Each flank of a robot's forearm has a long plastic cover, which a fitter removes to reach the belt and cables. The joint needs a reusable seal against coolant mist, IP54.

From the wrist axis, on the flank's flat face:
- outline: 216 mm back, with a bowed nose 48 mm ahead; 108 mm high as far as 85 mm behind the axis, tapering to 88 mm at 31 mm ahead;
- the cover's edge follows this outline and is 2.5 mm thick;
- five collars on the cover, 6.4 mm in diameter, pass through the joint and hold it open by 1 mm: 193 and 85 mm back at 48.5 mm above and below the centre line, and 42 mm ahead on it;
- moving parts and cables fill the middle.

Two per arm, 800 a year, the same for left and right.

Plastic that is held at only five points along 264 mm can't press hard, so the seal must be soft: closed-cell foam, 1.5 mm free and squeezed to the collars' 1 mm.

It is a frame that follows the outline, with a rim about 5 mm wide along the sides. That is twice the cover's edge, so the edge stays on the foam although the frame is limp and never lies quite true. The middle is open for the belt and cables.

A collar's hole wouldn't fit in a 5 mm rim. At each of the five places the frame therefore widens into a round land of 5.5 mm radius, which leaves 2.3 mm of foam round the 6.4 mm hole. The collars then locate the frame as the cover goes on.

The shape is symmetrical about its centre line, so one pattern serves both flanks. It is cut by laser from sheet; a die would be one more tool to keep.

CAD program (CadQuery, mm):

```python
"""Forearm gasket."""

import cadquery as cq

FOAM = 1.5
LIMITER_BOSS_D = 6.4
HALF_HEIGHT = 54
ROOT_TO = -216
TAPER_FROM = -85
NOSE_X = 31
NOSE_HALF = 44
NOSE = 48
SIDE_SPOTS = [(x, y) for x in (-193, TAPER_FROM) for y in (-48.5, 48.5)] + [(42, 0)]


def forearm_side(rear, inset=0):
    """The forearm from the side: parallel, then tapering to a bowed nose."""
    x, z, high = NOSE_X - inset / 2, NOSE_HALF - inset, HALF_HEIGHT - inset
    return (
        cq.Workplane("XY")
        .moveTo(x, z)
        .lineTo(TAPER_FROM, high)
        .lineTo(rear, high)
        .lineTo(rear, -high)
        .lineTo(TAPER_FROM, -high)
        .lineTo(x, -z)
        .threePointArc((NOSE - inset, 0), (x, z))
        .close()
    )


lands = cq.Workplane("XY").pushPoints(SIDE_SPOTS).circle(5.5).extrude(FOAM)
holes = cq.Workplane("XY").pushPoints(SIDE_SPOTS).circle(LIMITER_BOSS_D / 2).extrude(FOAM)
window = forearm_side(ROOT_TO + 5, 5).extrude(FOAM).cut(lands)

result = forearm_side(ROOT_TO).extrude(FOAM).cut(window).cut(holes)
```
